- Closes the rear of a motor and alone carries it, about 3 kg, on a fixed shaft. Datum: shield's rear face, z = 0, z into the motor; the motor is 104 mm long.
- Shaft: 20 mm (−0.02 to 0), with an 8 mm cross pin along x at z −8.
- Casing: bore 92 mm, wall 1 mm, edge at z 2; three M4 screws at z 7, at 0°, 120° and 240°.
- Rotor bearing: 37 × 7 mm, from z 4 to 11. The turning rotor tube also starts at z 4.
- Winding head: radius 27 to 42 mm, from z 14.5; a switch on it, at radius 31 to 39 mm, reaches z 10.5.
- Six leads leave by a grommet made for a 14 mm hole in a 3 mm wall, radius 31 mm, 0°.
- Earth screw M4 × 8 at radius 31 mm, 60°.
- Free room behind: to z −45.
- Torque 0.8 Nm, 2 at stall. Oil must pass through. 20,000 a year.

Since nothing holds the motor's front, the seat on the shaft must be long. A neck runs back to z −33, which with the web gives 36 mm of bore. At 20.02 mm it has at most 0.04 mm of play, so the motor's front can tilt about 0.12 mm. The neck tapers 2° for the die, from 32 mm to about 30, and the cross pin goes through it.

The shape is a dish with a rim, hub and 3 mm web, which die casts well in A380. Spigot, bearing seat and bore are turned in one holding, so rotor and stator share an axis. The spigot is 92.06 mm, lightly tight in the casing.

Three 14 mm ports lie at 31 mm radius: one takes the grommet, two let oil through. A boss 4 mm high at 60° gives the earth screw about 7 mm of thread; the web alone would give 3. The web stays well clear of the switch on the winding.

CAD program (FreeCAD, mm):

```python
"""Rear shield."""

import math

import FreeCAD as App
import Part
from FreeCAD import Vector

CAST_DRAFT, DRAFT = 2, 0.6
ROTOR_BEARING = 25, 37, 7, 28.8  # ISO 15, 6805
SHAFT_FIT = 20.02
PIN_D = 8
NECK_D = 32
PIN_AT = 8
MOTOR_NECK_L = 33  # the long seat that carries the motor
STATOR_D = 92
STACK_GRIP = 0.06
SHIELD_L, SHIELD_WEB, SHIELD_LIP, SHIELD_RIM, SHIELD_HOLE = 11, 3, 2, 6, 33
SHIELD_HUB, PORTS, PORT_R, PORT_D, EARTH_ANGLE, EARTH_BOSS = 44, 3, 31, 14, 60, 4
CASING_T = 1
SCREWS = 3
SCREW_D = 4
SCREW_AT = 7
SPIGOT_D = STATOR_D + STACK_GRIP
BEARING_FLOOR = SHIELD_L - ROTOR_BEARING[2]


def polar(r, angle):
    return r * math.cos(math.radians(angle)), r * math.sin(math.radians(angle))


def lean(depth, angle=DRAFT):
    return depth * math.tan(math.radians(angle))


def half_section(*points):
    """The (radius, z) outline of a round piece."""
    corners = [Vector(r, 0, z) for r, z in points]
    return Part.Face(Part.makePolygon(corners + corners[:1]))


def shield_body():
    """Web, spigot and bearing hub."""
    spigot, hub, seat = SPIGOT_D / 2, SHIELD_HUB / 2, ROTOR_BEARING[1] / 2
    dish = half_section(
        (SHIELD_HOLE / 2 - 0.2, 0), (spigot + CASING_T, 0), (spigot + CASING_T, SHIELD_LIP), (spigot, SHIELD_LIP),
        (spigot, SHIELD_L - 0.5), (spigot - 0.5, SHIELD_L), (spigot - SHIELD_RIM + 0.4, SHIELD_L), (spigot - SHIELD_RIM, SHIELD_WEB),
        (hub + 0.4, SHIELD_WEB), (hub, SHIELD_L), (seat + 0.5, SHIELD_L), (seat, SHIELD_L - 0.5), (seat, BEARING_FLOOR),
        (SHIELD_HOLE / 2, BEARING_FLOOR))
    body = dish.revolve(Vector(0, 0, 0), Vector(0, 0, 1), 360)
    web_edges = [e for e in body.Edges
                 if isinstance(e.Curve, Part.Circle) and abs(e.Curve.Center.z - SHIELD_WEB) < 1e-4]
    return body.makeFillet(1, web_edges)


drilled = True

bore = SHAFT_FIT / 2
neck = half_section(
    (bore, -MOTOR_NECK_L), (NECK_D / 2 - lean(MOTOR_NECK_L, CAST_DRAFT), -MOTOR_NECK_L), (NECK_D / 2, -1),
    (NECK_D / 2 + 1, 0), (NECK_D / 2 + 1, SHIELD_WEB), (bore + 0.5, SHIELD_WEB), (bore, SHIELD_WEB - 0.5))
shield = shield_body().fuse(neck.revolve(Vector(0, 0, 0), Vector(0, 0, 1), 360)).removeSplitter()

# ports for the leads and the oil
for i in range(PORTS):
    port = Part.makeCone(PORT_D / 2 - lean(SHIELD_WEB, 3 * CAST_DRAFT), PORT_D / 2, SHIELD_WEB,
                         Vector(*polar(PORT_R, i * 360 / PORTS), 0))
    shield = shield.cut(port)

earth_x, earth_y = polar(PORT_R, EARTH_ANGLE)
boss = Part.makeCone(SCREW_D + 0.5 - lean(EARTH_BOSS, 2 * CAST_DRAFT), SCREW_D + 0.5, EARTH_BOSS,
                     Vector(earth_x, earth_y, -EARTH_BOSS))
shield = shield.fuse(boss).removeSplitter()

if drilled:
    for i in range(SCREWS):
        angle = i * 360 / SCREWS
        start = Vector(*polar(STATOR_D / 2 - 1.5 * SHIELD_RIM, angle), SCREW_AT)
        shield = shield.cut(Part.makeCylinder(SCREW_D / 2, 3 * SHIELD_RIM, start, Vector(*polar(1, angle), 0)))
    shield = shield.cut(Part.makeCylinder(SCREW_D / 2, EARTH_BOSS + SHIELD_L + 1,
                                          Vector(earth_x, earth_y, -EARTH_BOSS - 1)))
    shield = shield.cut(Part.makeCylinder(PIN_D / 2, 2 * NECK_D, Vector(-NECK_D, 0, -PIN_AT), Vector(1, 0, 0)))

result = shield
Part.show(result)
```
